Two upright posts on a robot's body carry satellite antennas. This bar ties them together near the top and carries the receiver of the radio stop.

- The posts' axes are 420 mm apart.
- Each post has a bought tee clamp for 28 mm pipe, which grips the bar from 30 to 66 mm from the post's axis.
- The receiver weighs 0.13 kg, is 80 mm long and stands over the bar, with its middle 116 mm right of the robot's middle. Its right end reaches 12 mm over the right clamp, which is 33 mm across, so two bought saddle washers, 13 mm across, hold it 2.6 mm off the bar. It has two M5 threads in its underside, 40 mm apart along the bar.
- A person may push sideways on a post with 100 N at the bar's height, 433 mm above the posts' footing.
- Rain and sun. The build is a one-off.

The clamps fix the outside at 28 mm, so I use the common 28 × 1.5 tube in S235, sawn to length and powder coated.

The length is 420 - 2 × 30 = 360 mm, which fills each clamp's 36 mm grip. With the push shared between four stiff corners, each corner sees about 100 × 433 / 4 = 10.8 N m. The tube's section modulus is 785 mm³, so that is 14 MPa.

The receiver is screwed from below, through two 5.5 mm holes that pass both walls, 276 and 316 mm from the left end. The outer hole ends about 5 mm short of the right clamp, and its saddle washer 1.5 mm short. Screws through a thin tube can flatten it, so they are drawn to 1 N m only, which is plenty for 0.13 kg.

The model, in OpenSCAD:

```openscad
// Rear crossbar. It lies along its z axis, with z = 0 at the left end, 180 mm left of the robot's middle; x points up on the robot.

$fn = 96;

PIPE_D = 28;
PIPE_WALL = 1.5;
TEE_GAP = 30;
POST_Y = 210;
RADIO_Y = 116;
RADIO_PITCH = 40;
SIDES = [-1, 1];  // left, right
eps = 0.1;

module tube(d, wall, length) {
    difference() {
        cylinder(d = d, h = length);
        translate([0, 0, -eps])
            cylinder(d = d - 2 * wall, h = length + 2 * eps);
    }
}

// cross_holes: [distance from the start, diameter], along x through both walls; their screws are drawn to 1 N m only, which leaves the pipe round.
module pipe(length, cross_holes = [], d = PIPE_D, wall = PIPE_WALL) {
    difference() {
        tube(d, wall, length);
        for (hole = cross_holes)
            translate([0, 0, hole[0]])
                rotate([0, 90, 0])
                    cylinder(d = hole[1], h = d + 2 * eps, center = true);
    }
}

module rear_crossbar() {
    half = POST_Y - TEE_GAP;
    pipe(2 * half, [for (s = SIDES) [half + RADIO_Y + s * RADIO_PITCH / 2, 5.5]]);
}

rear_crossbar();
```
